Each track motor of a cleaning robot hangs on two studs, 46 mm either side of its axis, so that it comes off with two nuts. Design the stud. It stays in the track frame and also locates the motor.

Measured from the face on which the motor's flange sits, inward into the frame:
- 0 to 5 mm: side plate with a 12.8 mm clearance hole.
- 5 to 8 mm: bearing housing with a true 12 mm bore.
- 8 to 19 mm: M8 thread through the housing. The pulley turns from 22 mm on.

Outward:
- 0 to 8 mm: motor flange with a 12 mm reamed hole, or a slot 12 mm wide.
- 8 to 12 mm: thick washer.
- From 12 mm: M8 self-locking cap nut, whose insert ends at 21.2 mm and whose inside ends at 26 mm.

Peak torque is 36.9 N m a motor, and studs and nuts take 8 N m each. The stud gets wet. Four a machine make 600 a year.

The stud is dowel and bolt in one, turned from stainless 303. Its shoulder of 11.98 mm runs from 8 mm inside the face to 7.5 mm outside. It thus sits in the housing's true bore and in the flange, and skips the loose hole in the plate. As it ends 0.5 mm below the flange's outer face, the nut clamps the flange and not the shoulder.

Of the nut's 8 N m, its insert takes perhaps 2 N m. The other 6 N m pull with about 6 / (0.2 × 0.008) = 3.75 kN. With friction of 0.15 that holds 560 N, against 36.9 / (2 × 0.046) = 401 N at peak. A new insert may drag with up to 6 N m. Above 3.7 N m friction alone no longer holds the peak, and the shoulders carry the rest as dowels.

Full-radius reliefs with a 6.2 mm root, at both ends of the shoulder, let it seat squarely. The nut's pull puts 3,750 / 30.2 = 124 MPa on them. Twist asks for more: as the stud is set with 8 N m, the outer relief bears 16 × 8,000 / (π × 6.2³) = 171 MPa of shear, which equals 296 MPa of pull. Annealed 303 yields at about 240 MPa, so the bar must be cold-drawn, with a yield strength of at least 400 MPa.

The outer thread ends at 24.5 mm, 3.3 mm past the nut's insert and 1.5 mm short of its cap. A 4 mm hexagon socket in that end tightens the stud on its shoulder. Threadlocker in the housing's thread keeps it there when the self-locking nut comes off.

CAD program (CadQuery, mm):

```python
"""Track stud."""

import math
import cadquery as cq

EDGE = 0.5  # lead-in chamfer
PLATE_T = 5
HOUSING_T = 14
STUD_D = 12
STUD_SHOULDER = 7.5
STUD_M = 8
STUD_THREAD, STUD_RELIEF, STUD_KEY, STUD_SOCKET = 17, (6.2, 2), 4, 4


def hexagon(flats):
    """Corners of a hexagon, the first on +x."""
    r = flats / 2 / math.cos(math.pi / 6)
    return [(r * math.cos(k * math.pi / 3), r * math.sin(k * math.pi / 3)) for k in range(6)]


STUD_SEAT = 3
pilot, foot = PLATE_T + STUD_SEAT, HOUSING_T - STUD_SEAT + 0.5  # shoulder, thread
STUD_TIP = STUD_SHOULDER + STUD_THREAD


def stud_reliefs():
    """Middles of the full-radius reliefs at both ends of the shoulder."""
    return -pilot - STUD_RELIEF[1] / 2, STUD_SHOULDER + STUD_RELIEF[1] / 2


def stud():
    r = STUD_M / 2
    shoulder_r = (STUD_D - 0.02) / 2
    outer = [
        (0, -pilot - foot),
        (r - 0.9, -pilot - foot),
        (r, 0.9 - pilot - foot),
        (r, -pilot),
        (shoulder_r - EDGE, -pilot),
        (shoulder_r, -pilot + EDGE),
        (shoulder_r, STUD_SHOULDER - EDGE),
        (shoulder_r - EDGE, STUD_SHOULDER),
        (r, STUD_SHOULDER),
        (r, STUD_TIP - 0.9),
        (r - 0.9, STUD_TIP),
        (0, STUD_TIP),
    ]
    pin = cq.Workplane("XZ").polyline(outer).close().revolve(360, (0, 0), (0, 1))

    root, width = STUD_RELIEF
    for z in stud_reliefs():
        relief = (
            cq.Workplane("XZ")
            .center(root / 2 + width, z)
            .slot2D(2 * width, width)
            .revolve(360, (-root / 2 - width, 0), (-root / 2 - width, 1))
        )
        pin = pin.cut(relief)

    tip = cq.Workplane("XY", origin=(0, 0, STUD_TIP))
    bore = tip.circle((STUD_KEY + 0.1) / 2).extrude(-(STUD_SOCKET + 1))
    socket = tip.polyline(hexagon(STUD_KEY + 0.05)).close().extrude(-STUD_SOCKET)
    return pin.cut(bore).cut(socket)


result = stud()
```
